This is the body of a flat vacuum cup. It hangs on a robot's stem and carries a replaceable rubber seal ring. Heights run from the plane where the ring's back bears, positive towards the stem.

- Ring, 70 Shore A: 67.5 mm outside, 53.5 mm bore. Its foot rises 2 mm, with a 62.8 mm bead at +1.2 mm and flanks 30° from the axis. It must seal, stay in while vacuum rolls its lower edge inward, and come off by hand.
- Stem: G1/8 male to ISO 228-1, 7 mm long, tightened to 8 N m. Its washer seals at +5.4 mm, and air passes through it.
- Work: at -10.6 mm, rising 3 mm as the ring gives. The body stays 4 mm clear of it.
- Ring load: 263 N in use, 600 N at most.
- Wet stone dust.
- At most 60 g and 69 mm across.
- 2,000 a year.

Everything here is round, and 2,000 a year doesn't repay a casting tool, so the plate is turned from 6061-T6 bar and anodised against wet dust. It weighs 52 g; steel would weigh 151 g.

The ring lifts at its outer side, so the catch is there: a 62 mm lip with an undercut to 63.4 mm behind it. The 54 mm seat stretches the bore by 0.5 mm, and the 4 mm gap to the lip squeezes the foot for the air seal. The groove is 2.2 mm deep, so the 2 mm foot doesn't hold the ring off the land. A face-grooving tool opens it on the lathe, and a hooked tool cuts the undercut.

The web over the groove is 1.2 mm thick. As a cantilever it sees 263 / (π × 54) × 5.6 × 6 / 1.2² = 36 MPa, and 83 MPa at 600 N.

A recess leaves 5 mm of metal for the thread, which sees about 60 MPa of shear at 8 N m. The ceiling lies 3.1 mm below the datum, 4.5 mm clear of the risen work.

The part in FreeCAD (millimetres):

```python
"""Plate. z = 0 is the ceiling, 3.1 mm below the plane where the ring's back bears; z rises towards the stem."""

from math import radians, tan
import FreeCAD as App
import Part
from FreeCAD import Vector

outer_d = 67.5
plate_height = 8.5
boss_d = 46  # fitting face
boss_height = 2  # its flank stands at 45 degrees
rim_chamfer = 2
rim_height = 1.4
edge_break = 0.2
recess_d = 19.5
recess_mouth_d = 22
recess_depth = 3.5
recess_r = 0.8
port_d = 9.728  # G1/8 to ISO 228-1, major diameter
port_mouth_d = 10.2  # countersunk at 90 degrees
seat_d = 54  # inner wall, on which the ring seals
lead_in = 0.5
lead_angle = 30
groove_width = 4  # between seat and lip
groove_depth = 2.2  # behind the land
lip_chamfer = 0.5  # leads the ring's bead in
lip_throat = 0.2
undercut = 0.7  # behind the lip, with a flank of 45 degrees
foot_height = 2  # stands on the ring's back and snaps into the groove
shoulder_z = plate_height - boss_height
rim_z = shoulder_z - rim_chamfer
land_z = rim_z - rim_height
boss_foot_d = boss_d + 2 * boss_height
lead_d = seat_d - 2 * lead_in * tan(radians(lead_angle))
lip_d = seat_d + 2 * groove_width
lip_mouth_d = lip_d + 2 * lip_chamfer
undercut_d = lip_d + 2 * undercut
throat_z = land_z + lip_chamfer + lip_throat
undercut_z = land_z + foot_height
groove_z = land_z + groove_depth


def turned(*points):
    """The solid that the profile of (radius, z) points sweeps around the z axis."""
    corners = [Vector(r, 0, z) for r, z in points]
    profile = Part.Face(Part.makePolygon(corners + corners[:1]))
    return profile.revolve(Vector(0, 0, 0), Vector(0, 0, 1), 360)


# Body: ring seat, land, rim, shoulder and boss
plate = turned(
    (0, 0),
    (lead_d / 2, 0),
    (seat_d / 2, lead_in),
    (seat_d / 2, land_z),
    (outer_d / 2 - edge_break, land_z),
    (outer_d / 2, land_z + edge_break),
    (outer_d / 2, rim_z),
    (outer_d / 2 - rim_chamfer, shoulder_z),
    (boss_foot_d / 2, shoulder_z),
    (boss_d / 2, plate_height),
    (0, plate_height),
)

# Ring groove, undercut behind the lip of the rim
groove = turned(
    (seat_d / 2, land_z),
    (lip_mouth_d / 2, land_z),
    (lip_d / 2, land_z + lip_chamfer),
    (lip_d / 2, throat_z),
    (undercut_d / 2, throat_z + undercut),
    (undercut_d / 2, undercut_z),
    (lip_d / 2, undercut_z),
    (lip_d / 2, groove_z),
    (seat_d / 2, groove_z),
)
plate = plate.cut(groove)

# Recess in the ceiling, which clears the end of the stem
recess = Part.makeCylinder(recess_d / 2, recess_depth)
recess = recess.makeFillet(recess_r, [e for e in recess.Edges if abs(e.CenterOfMass.z - recess_depth) < 0.01])
recess_mouth = Part.makeCone(recess_mouth_d / 2, recess_d / 2, (recess_mouth_d - recess_d) / 2)
plate = plate.cut(recess).cut(recess_mouth)

# G1/8 vacuum port, countersunk at both ends; its 5 mm of thread take a fitting tightened to 8 N m
port_sink = (port_mouth_d - port_d) / 2
port = turned(
    (0, recess_depth),
    (port_mouth_d / 2, recess_depth),
    (port_d / 2, recess_depth + port_sink),
    (port_d / 2, plate_height - port_sink),
    (port_mouth_d / 2, plate_height),
    (0, plate_height),
)
plate = plate.cut(port)

result = plate.removeSplitter()
Part.show(result)
```
